A push link carries the forearm's torque up a haptic arm, with one crank at each end: 80 a year. Measure z along the axle from the outer face of the axle's bearing.

The axle is 15 mm across and ends at z = 20, with a 5 x 5 x 16 mm key flush with its end and an M6 thread. Its screw has a washer, 18 mm across and 1.6 mm thick, and must also clamp the bearing's inner ring, 21.4 mm across, through the crank. The bearing's outer ring must not be touched.

The link's pin is 32 mm from the axle. It is 8 mm across, with an M4 thread in its end. The link's bearing ends at z = 11.7, and its inner ring must be clamped. The link itself reaches z = 12.2, with a 27 mm eye. The crank swings in a slot that ends at z = 22.5, where a 20 mm hole in line with the axle takes the head of the axle's screw. Peak torque is 20.5 N m, and the pin sees 1.04 kN, both ways.

The crank is a lever and also a spacer that clamps two bearings, so its heights matter as much as its arm. It is milled from 7075 plate, with both bores in one set-up to hold the 32 mm, and the keyway is then broached.

The hub runs from z = 0 to 20.5. It stands 0.5 mm past the axle's end, so the M6 screw, through its washer, pulls on the crank and not on the shaft. Its nose is 21.2 mm across and touches only the inner ring.

The arm is 8 mm thick and starts at z = 12.5, 0.3 mm clear of the link. It tapers from 24 to 18 mm. A small boss reaches down to z = 11.7 and meets the link bearing's inner ring. The pin enters a close socket there, and a countersunk M4 screw draws it in.

The key carries 20.5 / 0.0075 = 2.7 kN, about 100 MPa on the keyway's side, well inside what 7075 bears.

The model, in build123d:

```python
"""Elbow crank."""

import math
from functools import cache
from build123d import *

METRIC = {2.5: (0.45, 2.9, 4.5, 2, 4.7, 1.5), 3: (0.5, 3.4, 5.5, 2.5, 5.7, 2), 4: (0.7, 4.5, 7, 3, 7.6, 2.5), 5: (0.8, 5.5, 8.5, 4, 9.5, 3), 6: (1, 6.6, 10, 5, 10.5, 4), 8: (1.25, 9, 13, 6, 14, 5)}
SUNK_HEAD = 2.24  # ISO 10642 head, in diameters
LEAD = 0.4  # lead-in chamfer of seats and shafts
SLIP = 0.01
AXLE_D = 15
AXLE_PAIR_Z = 0
CRANK_R = 32
CRANK_Z = (AXLE_PAIR_Z, 12.5, 20.5)
CRANK_HUB = 24
CRANK_TIP = 18
CRANK_PIN = 8
KEY = 5
STUD_HEAD, STUD_Z = 11.5, (3, 4.7, 11.7, 17)  # the crank pin: its head, the bearing's two faces, the floor of its socket
UP, DOWN = (Align.CENTER, Align.CENTER, Align.MIN), (Align.CENTER, Align.CENTER, Align.MAX)
CUT = Mode.SUBTRACT


def polar(r, angle):
    return r * math.cos(math.radians(angle)), r * math.sin(math.radians(angle))


def facing(way, *points):
    """Places on a face whose outward normal is `way`."""
    return [Plane(point, z_dir=way).location for point in points]


def bore(d, depth, lead=0.0):
    """A round hole from the current places inward, with its lead-in."""
    Cylinder(d / 2, depth, align=DOWN, mode=CUT)
    if lead:
        Cone(d / 2, d / 2 + lead, lead, align=DOWN, mode=CUT)


def countersunk(size, depth):
    bore(METRIC[size][1], depth)
    Cone(size / 2, size * SUNK_HEAD / 2, size * (SUNK_HEAD - 1) / 2, align=DOWN, mode=CUT)


def profile(*corners):
    """The half section of a turned piece, from corners (diameter, z) or (diameter, z, chamfer); a negative chamfer is a radius."""
    with BuildSketch(Plane.XZ) as half:
        with BuildLine():
            Polyline([(c[0] / 2, c[1]) for c in corners], close=True)
        make_face()
        for d, z, *edge in corners:
            if edge:
                corner = half.vertices().sort_by_distance((d / 2, z, 0))[0]
                chamfer(corner, edge[0]) if edge[0] > 0 else fillet(corner, -edge[0])
    return half.sketch


def teardrop(big, small, length):
    """Two circles `length` apart along x, joined by their tangents."""
    turn = math.degrees(math.acos((big - small) / 2 / length))
    a, b = polar(big / 2, turn), polar(small / 2, turn)
    with BuildSketch() as drop:
        with BuildLine():
            ThreePointArc(a, (-big / 2, 0), (a[0], -a[1]))
            Line((a[0], -a[1]), (length + b[0], -b[1]))
            ThreePointArc((length + b[0], -b[1]), (length + small / 2, 0), (length + b[0], b[1]))
            Line((length + b[0], b[1]), a)
        make_face()
    return drop.sketch


@cache
def make_crank():
    nose, arm, top = CRANK_Z
    *_, boss, floor = STUD_Z
    with BuildPart() as crank:
        with BuildSketch(Plane.XY.offset(arm)):
            add(teardrop(CRANK_HUB, CRANK_TIP, CRANK_R))
        extrude(amount=top - arm)
        revolve(profile((0, nose), (21.2, nose), (21.2, nose + 2), (CRANK_HUB, nose + 2), (CRANK_HUB, arm), (0, arm)), Axis.Z)
        with Locations(*facing((0, 0, -1), (0, 0, nose))):
            bore(AXLE_D + SLIP, top - nose, LEAD)
        with Locations((CRANK_R, 0, boss)):  # the link's inner ring is clamped on this boss
            Cylinder(STUD_HEAD / 2, arm - boss, align=UP)
        with Locations(*facing((0, 0, -1), (CRANK_R, 0, boss))):
            bore(CRANK_PIN + 2 * SLIP, floor - boss, 0.3)
        with Locations((CRANK_R, 0, top)):
            countersunk(4, top - floor)
        with Locations((0, 0, nose)):
            Box(AXLE_D / 2 + 2.3, KEY, top - nose, align=(Align.MIN, Align.CENTER, Align.MIN), mode=CUT)
    return crank.part


result = make_crank()
```
